Please design the cover for the front opening of the grapple's rotator housing. It keeps rubble and mud off the hoses inside, comes off for service, and holds one grease point.

All sizes are from the centre of the opening. The opening is 120 x 78 mm with 15 mm corners, in a flat wall. Four M8 threads lie on 144 x 72 mm. The flat reaches 98 mm to each side and 56 mm down, where the wall is welded to a floor that juts out.

The grease point has an M12 thread that passes through the cover, 42 mm to the left and 10 mm up, and is clamped by a nut from behind. A hand grease gun pushes on it.

There is no pressure inside. Stones will hit the outside. 300 a year.

A flat plate does the job: 3.04 mm S355, laser-cut and painted black. It needs no bends, because the wall behind it is flat and it is held close to all four corners.

The outline is 172 x 102 mm. It overlaps the opening by 26 mm at the sides and 12 mm above and below, and ends 5 mm above the floor, which leaves room for the weld bead. The corners are rounded to 12 mm so that they don't catch.

The four screw holes are 9 mm, which gives the M8 screws 0.5 mm of play all round for the welded wall's errors. Their centres lie 14 to 15 mm from the edges. The hole for the grease point is 12.5 mm, a close fit on its M12 thread, and the nut clamps it against the plate.

The part in OpenSCAD (millimetres):

```openscad
// Front cover.

$fn = 96;

T3 = 3.04;
CLEAR_8 = 9;
SIDES = [1, -1];
COVER_T = T3;
COVER = [172, 102, 12];
COVER_Z = 644;
COVER_SCREWS = [144, 72];
BRASS_POINT = [-42, 654];
BRASS_THREAD = 12;
eps = 0.01;

module at_corners(size) {
    for (a = SIDES, b = SIDES)
        translate([a * size[0] / 2, b * size[1] / 2])
            children();
}

module cover_outline(size, screws) {
    difference() {
        offset(r = size[2])
            square([size[0] - 2 * size[2], size[1] - 2 * size[2]], center = true);
        at_corners(screws)
            circle(d = CLEAR_8);
    }
}

difference() {
    linear_extrude(COVER_T)
        cover_outline(COVER, COVER_SCREWS);
    translate([BRASS_POINT[0], BRASS_POINT[1] - COVER_Z, -eps])
        cylinder(r = BRASS_THREAD / 2 + 0.25, h = COVER_T + 2 * eps);
}
```
